Design the lid for the connector box in a robot's cast-iron base; 600 are needed each year. It lies in a recess of 276 × 696 mm with 18 mm corners, 12 mm deep. A foam seal, 244 × 664 mm outside and 11 mm wide, lies centred in the recess floor and stands 2 mm proud of it until the lid presses it flush. The floor between seal and recess wall is a milled land that can be tapped anywhere. The cell is hosed down, the box must meet IP67, and fitters have to get the lid off with hand tools.

The lid has to press the foam evenly and stop on the land. A flat sheet does both, so it is laser cut from 3 mm mild steel and painted, with no bends.

At 270 × 690 mm with 15 mm corners it leaves 3 mm all round in the recess, enough to drop it in and lift it out. Fourteen holes of 6.6 mm for M6 screws lie 6.5 mm inside the edge. That puts them over the land and about 3 mm clear of the foam, so no screw pierces the seal. They stand about 130 mm apart on all four sides, which keeps the spans short where the foam pushes the sheet up. The sheet lies well below the rim of the 12 mm recess, which protects its edge from knocks.

The model, in CadQuery:

```python
"""Box cover."""

import cadquery as cq


def both(size):
    return (-size, size)


CLEAR = {4: 4.5, 5: 5.5, 6: 6.6, 8: 9, 10: 11, 12: 13.5, 16: 17.5, 20: 22, 24: 25}

SHEET = 3.04
COVER = (270, 690)
COVER_CORNER = 15
LAND = 13
COVER_SCREWS = [(x, y) for x in both((COVER[0] - LAND) / 2) for y in range(-325, 326, 130)] + [(0, y) for y in both((COVER[1] - LAND) / 2)]

result = (
    cq.Workplane("XY")
    .box(*COVER, SHEET, centered=(True, True, False))
    .edges("|Z")
    .fillet(COVER_CORNER)
    .faces(">Z")
    .workplane(origin=(0, 0, SHEET))
    .pushPoints(COVER_SCREWS)
    .hole(CLEAR[6])
)
```
